Each arm of a heavy-lift drone folds 75° downward. This part is the fixed half of the joint; 1,200 are needed a year.

Positions run outward from the pivot and up from the arm's axis.

- **Arm tube:** 40 mm outside, 1.5 mm wall, ending at −12 mm. The joint to it is permanent.
- **Pivot:** an 8 mm shoulder screw, level and across the arm, 30 mm below the axis.
- **Moving half:** a 14 mm wide lug between two friction washers, 1.6 mm thick. Springs press on them with 3 kN through a sliding bush, 12 mm outside, on one side. At 75° the lug's flat heel stands upright at −9 mm and must stop there.
- **Open position:** the moving half butts against this part at +32 mm, above the axis only.
- **Locking collar:** it needs a conical seat from 48 mm diameter at +18 to 46.6 mm at +32.
- **Leads:** a 13 mm conduit passes through, 9.5 mm below the axis.
- **Load:** 190 N upward, 528 mm beyond the pivot.

The load makes 190 × 0.528 = 100 N m. It presses the upper end face and pulls on the pivot, about 43 mm apart, with 2.3 kN.

At 1,200 a year an extruded 6061 section pays: a 50 mm ring with a 30 mm wide rib below. Turning then makes the sleeve, bore and cone, and milling the fork.

The sleeve takes 55 mm of tube with 0.15 mm a side for epoxy. Two cross holes for M4 bolts lie level with the axis, where bending stress is lowest.

Beyond the fork only the upper half shell remains. It takes the thrust on its end and half of the collar's cone. A 35 mm bore passes the conduit.

The fork's slot is 17.4 mm wide, 0.2 more than lug and washers, with the play on the bush's side, where the springs close it. The slot's back at −9 mm is the folding stop. One cheek is bored 8.03 mm for the screw, the other 12.03 mm for the bush. Ahead of the bush 3 mm of metal remain; half the pull shears them at about 31 MPa.

CAD program (CadQuery, mm):

```python
"""Hinge root."""

import math
import cadquery as cq

FOLD_R = 392  # folding pivot from the centre
SLIP = 0.1  # play in the fork for each friction washer
GLUE_PLAY = 0.3
END_PLAY = 0.5  # behind the sawn end of a tube that a bolt locates
LEAD_IN = 0.5
DOWEL_SLIP = 4.1
TUBE_D = 40
INNER_FROM = 89
INNER_L = 291
PIVOT_DROP, PIVOT_FIT = 30, 8.03  # reamed for an 8 mm shoulder screw
KNUCKLE_D, KNUCKLE_BORE, FORK_W, FORK_R, RIB_DROP = 50, 35, 30, 9, 12  # one extrusion serves both halves
FOLDED = 75  # the lug's heel meets the back of the fork, and the arm's tip hangs 25 above the ground
SLEEVE_D, SLEEVE_FROM = 48, -67
SOCKET_TO = INNER_FROM + INNER_L + END_PLAY - FOLD_R
FORK_FROM = -15
SHELL_FROM = 10
CROSS_BOLTS = (-49, -20)
CONE_FROM, CONE_TO, CONE_D = 18, 32, 46.6  # the collar's seat on both half shells
LUG_W = 14
THRUST_WASHER = (8.4, 16, 1.6)
FORK_GAP = LUG_W + 2 * (THRUST_WASHER[2] + SLIP)  # all its play lies on the side of the bush
PIVOT_BUSH_FIT = 12.03


def tan(degrees):
    return math.tan(math.radians(degrees))


SOCKET_R = (TUBE_D + GLUE_PLAY) / 2


def knuckle_section():
    """The extrusion of both hinge halves: a ring with a rib under it."""
    rib_h = PIVOT_DROP + RIB_DROP
    return (
        cq.Sketch()
        .circle(KNUCKLE_D / 2)
        .push([(0, -rib_h / 2)])
        .rect(FORK_W, rib_h)
        .reset()
        .circle(KNUCKLE_BORE / 2, mode="s")
    )


def heel(x):
    """The height of the lug's underside, which lies on the back of the fork when the arm is folded. The cheeks' undersides mirror it."""
    return -PIVOT_DROP - FORK_R / math.sin(math.radians(FOLDED)) - x / tan(FOLDED)


RIB_Z = -PIVOT_DROP - RIB_DROP
HEEL_X = (heel(0) - RIB_Z) * tan(FOLDED)
ROOT_SLEEVE = [(SLEEVE_FROM, SLEEVE_D / 2 - LEAD_IN), (SLEEVE_FROM + LEAD_IN, SLEEVE_D / 2), (FORK_FROM, SLEEVE_D / 2)]
ROOT_SOCKET = [(SLEEVE_FROM, SOCKET_R + LEAD_IN), (SLEEVE_FROM + LEAD_IN, SOCKET_R), (SOCKET_TO, SOCKET_R), (SOCKET_TO, KNUCKLE_BORE / 2)]
ROOT_CONE = [(CONE_TO, CONE_D / 2), (CONE_FROM, SLEEVE_D / 2), (FORK_R, SLEEVE_D / 2)]

sleeve = (
    cq.Workplane("XY")
    .polyline(ROOT_SLEEVE + ROOT_CONE[::-1] + [(CONE_TO, 0), (SLEEVE_FROM, 0)])
    .close()
    .revolve(360, (0, 0, 0), (1, 0, 0))
)
knuckle = (
    cq.Workplane("YZ", origin=(FORK_FROM, 0, 0))
    .placeSketch(knuckle_section())
    .extrude(FORK_R - FORK_FROM)
)
socket = (
    cq.Workplane("XY")
    .polyline(ROOT_SOCKET + [(CONE_TO, KNUCKLE_BORE / 2), (CONE_TO, 0), (SLEEVE_FROM, 0)])
    .close()
    .revolve(360, (0, 0, 0), (1, 0, 0))
)
underside = (
    cq.Workplane("XZ")
    .polyline([(-HEEL_X, RIB_Z), (FORK_R, RIB_Z), (FORK_R, heel(-FORK_R))])
    .close()
    .extrude(FORK_W, both=True)
)

root = sleeve.union(knuckle).cut(socket).cut(underside)
root = root.edges("|Y").edges(">X").fillet(FORK_R)  # the cheeks end round the pivot

lower_shell = cq.Workplane("XY", origin=(SHELL_FROM, 0, -KNUCKLE_D)).box(
    CONE_TO, KNUCKLE_D, KNUCKLE_D, centered=(False, True, False)
)
root = root.cut(lower_shell)  # leaves the upper half shell

fork_gap = cq.Workplane("XY", origin=(-FORK_R, SLIP, -KNUCKLE_D)).box(
    CONE_TO, FORK_GAP, KNUCKLE_D, centered=(False, True, False)
)
root = root.cut(fork_gap)  # its back stops the folded arm

pivot = cq.Workplane("XZ").center(0, -PIVOT_DROP).circle(PIVOT_FIT / 2).extrude(KNUCKLE_D, both=True)
bush = cq.Workplane("XZ").center(0, -PIVOT_DROP).circle(PIVOT_BUSH_FIT / 2).extrude(-FORK_W)
cross_bolts = (
    cq.Workplane("XZ")
    .pushPoints([(x, 0) for x in CROSS_BOLTS])
    .circle(DOWEL_SLIP / 2)
    .extrude(KNUCKLE_D, both=True)
)

result = root.cut(pivot).cut(bush).cut(cross_bolts)
```
